This frame carries the heated window of a sliding incubator lid; 300 a year. Sizes are in mm from the centre of the chamber's mouth, on the plate the lid slides on, lid shut: x right, y rear, z up.

- Mouth to cover: 145 x 95.
- Rail tongues: z 2.5 to 4.5, reaching in to y ±49.5; the faces below stand at ±51.15. Play: 0.15 sideways, 0.2 vertically.
- Brake leaf in the rear rail: presses on the frame's rear flank with 2 N at x 77, z 0 to 2, all along the lid's travel.
- Glass stack, from below: 140 x 86 x 4.2, seated 4 all round, with 2.5 free beside it for wires.
- Also from below: magnets 3 x 2 (-78.5, ±4); M1.6 stop screws, 3 deep (-77, ±31.5); M1.6 tab screws (79, ±7); cable grommet (-78.5, -39.2), neck 3 x 6, flange 4.2 x 7.2.
- Right through, in line with the plate's own: pin holes 2.5 (±78.5, ±27).
- Keep open above: 5 mm hose (-77, 43); probe wire (-79.5, 19); lead (-75.8, -48.1); keys (75.5, ±37), (80, ±38.5).

One stop screw may take 50 N, 0.8 below the frame. Ethanol wipes.

The glass sets the thickness. A 1 mm lip, the 4.2 mm stack and 0.8 mm of clearance over the plate make 6 mm.

The frame is milled from 6061 plate and anodised. Outline, rebate and both grooves are cut in one set-up, because the running gaps depend on how they line up. The width of 102 mm leaves 0.15 mm to each rail. The grooves are 2.4 mm high for the 2 mm tongues, and 1.8 mm deep.

The 131 x 78 mm window leaves the glass a seat at least 4 mm wide. The 145 x 93 mm rebate gives the wires 2.5 mm at the ends and 3.5 mm at the sides. A bay beside it takes the grommet's flange.

Notches in both ends and a cut-away front left corner clear the hose, wire, lead and keys. The tab screws' heads sit in 2.2 mm counterbores, off the plate.

At 50 N, a stop screw's 3 mm of thread bears with 50 / (1.6 x 3) + 6 x 50 x 2.3 / (1.6 x 3²), about 58 MPa. The alloy yields near 275 MPa.

CAD program (CadQuery, mm):

```python
"""Lid frame."""

import cadquery as cq

EDGE = 0.4
M16 = 1.6
M16_CLEAR = 1.8
M16_BORE = 3.2
M16_DEPTH = 3.3
MAGNET_SEAT, MAGNET_DEEP = 3.1, 2.15  # magnets lie under the face, covered by their adhesive
CABLE_SLOT = (6, 3)
CABLE_NOTCH = (-73, -44, 6)
NIPPLE_AT, NIPPLE_NOTCH = (-77, 43), 6.4
LEAD_NOTCH = (-79.5, 19, 4)  # leads the probe's wire up from its port, inside the stage's opening
LID_L, LID_W, LID_T, LID_R = 166, 102, 6, 4
PIN_D = 2.5
PIN_HOLES = [(x, y) for x in (-78.5, 78.5) for y in (-27, 27)]
LID_MAGNETS = [(-78.5, -4), (-78.5, 4)]
STOP_X = 77
STOP_Y = 31.5
RAIL_H = 4.5
LIP_T = 2
LIP_PLAY = 0.2
GROOVE_Z, GROOVE_H, GROOVE_DEEP = RAIL_H - LIP_T - LIP_PLAY, LIP_T + 2 * LIP_PLAY, 1.8
WINDOW = (131, 78, 1.6)  # round corners
REBATE, REBATE_DEEP = (145, 93, 2.1), 5
TAB_X = LID_L / 2 - 4
TAB_YS, TAB_BORE_H = (-7, 7), 2.2  # screwed on from below
KEY_NOTCH = (75.5, 38, 4)  # with the lid shut, a key reaches the body screws and the stage's clamps through these
LID_CABLE = (-78.5, -39.2)
LID_BAY, LID_BAY_AT, LID_BAY_BLEND = (11, 7.6, 1.6), (-76, LID_CABLE[1]), 3


def rounded_block(length, width, radius, height, at=(0, 0)):
    """A block on the XY plane with round upright edges."""
    return cq.Workplane("XY").center(*at).rect(length, width).extrude(height).edges("|Z").fillet(radius)


def notch(x, y, width):
    """A round-ended notch that runs from (x, y) out through the nearer end."""
    return (
        cq.Workplane("XY")
        .center(x + (10 if x > 0 else -10), y)
        .slot2D(20 + width, width)
        .extrude(LID_T)
    )


def cable_notch():
    x, y, radius = CABLE_NOTCH
    return rounded_block(30, 30, radius, LID_T, at=(x - 15, y - 15))


def rebate():
    corner = (-REBATE[0] / 2, LID_BAY_AT[1] + LID_BAY[1] / 2, REBATE_DEEP / 2)
    return (
        rounded_block(*REBATE, REBATE_DEEP)
        .union(rounded_block(*LID_BAY, REBATE_DEEP, at=LID_BAY_AT))
        .edges("|Z")
        .edges(cq.selectors.NearestToPointSelector(corner))
        .fillet(LID_BAY_BLEND)
    )


lid = rounded_block(LID_L, LID_W, LID_R, LID_T).faces(">Z").edges().chamfer(EDGE)

lid = (
    lid.cut(rounded_block(*WINDOW, LID_T))
    .cut(cable_notch())
    .cut(notch(*NIPPLE_AT, NIPPLE_NOTCH))
    .cut(notch(*LEAD_NOTCH))
)
for side in (-1, 1):
    lid = lid.cut(notch(KEY_NOTCH[0], side * KEY_NOTCH[1], KEY_NOTCH[2]))
lid = lid.cut(cq.Workplane("XY").center(*LID_CABLE).slot2D(*CABLE_SLOT, 90).extrude(LID_T))

lid = lid.cut(rebate())

grooves = (
    cq.Workplane("XY", origin=(0, 0, GROOVE_Z))
    .pushPoints([(0, side * LID_W / 2) for side in (-1, 1)])
    .rect(LID_L, 2 * GROOVE_DEEP)
    .extrude(GROOVE_H)
)
lid = lid.cut(grooves)

# all holes start at the underside
lid = (
    lid.faces("<Z")
    .workplane(origin=(0, 0, 0))
    .pushPoints(PIN_HOLES)
    .hole(PIN_D)
    .pushPoints(LID_MAGNETS)
    .hole(MAGNET_SEAT, MAGNET_DEEP)
    .pushPoints([(-STOP_X, -STOP_Y), (-STOP_X, STOP_Y)])
    .hole(M16, M16_DEPTH + 1)
    .pushPoints([(TAB_X, y) for y in TAB_YS])
    .cboreHole(M16_CLEAR, M16_BORE, TAB_BORE_H)
)

result = lid
```
